- One conductor brings the supply to four contacts in a double push-button switch and can pass it on to the next switch. It carries up to 4 A at 250 V.
- Datum: the switch's centre, with x along it. The part lies in a plastic deck, on the +y side.
- Contacts: rivets with 1.5 mm shanks at x = ±8.5 and ±23.5 mm, y = 5.6 mm, all at one height.
- Wires: 1.5 mm², clamped from below by M3 screws at x = ±23.5 mm, y = 13.5 mm. The cover on top is 1.8 mm thick, with 4.9 mm holes there.
- Keep clear of: pushers, up to y = 2.4 mm; bars that land on the deck at x = ±16 mm, 5.4 mm wide, up to y = 5.5 mm; a 3.2 mm screw hole at x = 0, y = 14 mm; a 2.4 mm peg at x = 16, y = 13.5 mm.
- Deck edges: x = ±29.7 mm, y = 17.5 mm.
- 40,000 a year, for −15 to +60 °C in a sealed case.

The obstacles leave one straight path along the switch, between the landing bars and the fixing screw. The rail's spine runs there, from y = 6 to 9.5 mm. It is the narrowest section, and 4 A / (3.5 x 1.6 mm) = 0.7 A/mm² hardly warms it.

From the spine, 7 mm wide fingers reach in to y = 3 mm under the four contacts. The two outer ones also run out to the screws. Everything lies in one flat plane, so the contacts sit level without any bending.

The 1.6 mm rivet holes keep 1.8 mm to the nearest edge. That is more than the strip's thickness, so punching does not bulge the edge.

An M3 thread in 1.6 mm strip would have only three turns. Collars drawn up 1.4 mm make it 3 mm, or six turns, and still end below the top of the 1.8 mm cover.

Brass strip draws and taps well, and a progressive die makes the whole shape. Nickel plating keeps the clamping faces from tarnishing.

The model, in CadQuery:

```python
"""Common rail."""

import cadquery as cq

PITCH = 32
POLE = 7.5
STRIP = 1.6
RIVET_D = 1.6
CONTACT_Y, SCREW_Y, FINGER_W, FINGER_Y, SPINE_Y, TAB_Y, COLLAR_H = 5.6, 13.5, 7, 3, (6, 9.5), 17.3, 1.4
SLOW_X, FAST_X = PITCH / 2 + POLE, PITCH / 2 - POLE
COMMON_RAIL = (-SLOW_X, -FAST_X, FAST_X, SLOW_X), (-SLOW_X, SLOW_X)


def conductor(contacts, screws):
    """The flat of a terminal or rail: a finger for each contact, a tab for each screw, and a spine that joins them."""
    flat = (
        cq.Workplane("XY")
        .center(0, sum(SPINE_Y) / 2)
        .rect(2 * max(contacts) + FINGER_W, SPINE_Y[1] - SPINE_Y[0])
        .extrude(STRIP)
    )
    for x in contacts:
        end = TAB_Y if x in screws else SPINE_Y[1]
        finger = (
            cq.Workplane("XY")
            .center(x, (end + FINGER_Y) / 2)
            .rect(FINGER_W, end - FINGER_Y)
            .extrude(STRIP)
        )
        flat = flat.union(finger)
    return flat.edges("|Z").fillet(0.6)


def make_terminal(contacts, screws):
    screw_places = [(x, SCREW_Y) for x in screws]
    rivet_places = [(x, CONTACT_Y) for x in contacts]

    # drawn collars, tapped M3
    collars = (
        cq.Workplane("XY")
        .workplane(offset=STRIP)
        .pushPoints(screw_places)
        .circle((3 + STRIP) / 2)
        .extrude(COLLAR_H)
    )
    bores = cq.Workplane("XY").pushPoints(screw_places).circle(3 / 2).extrude(STRIP + COLLAR_H)
    rivets = cq.Workplane("XY").pushPoints(rivet_places).circle(RIVET_D / 2).extrude(STRIP + COLLAR_H)
    return conductor(contacts, screws).union(collars).cut(bores).cut(rivets)


result = make_terminal(*COMMON_RAIL)
```
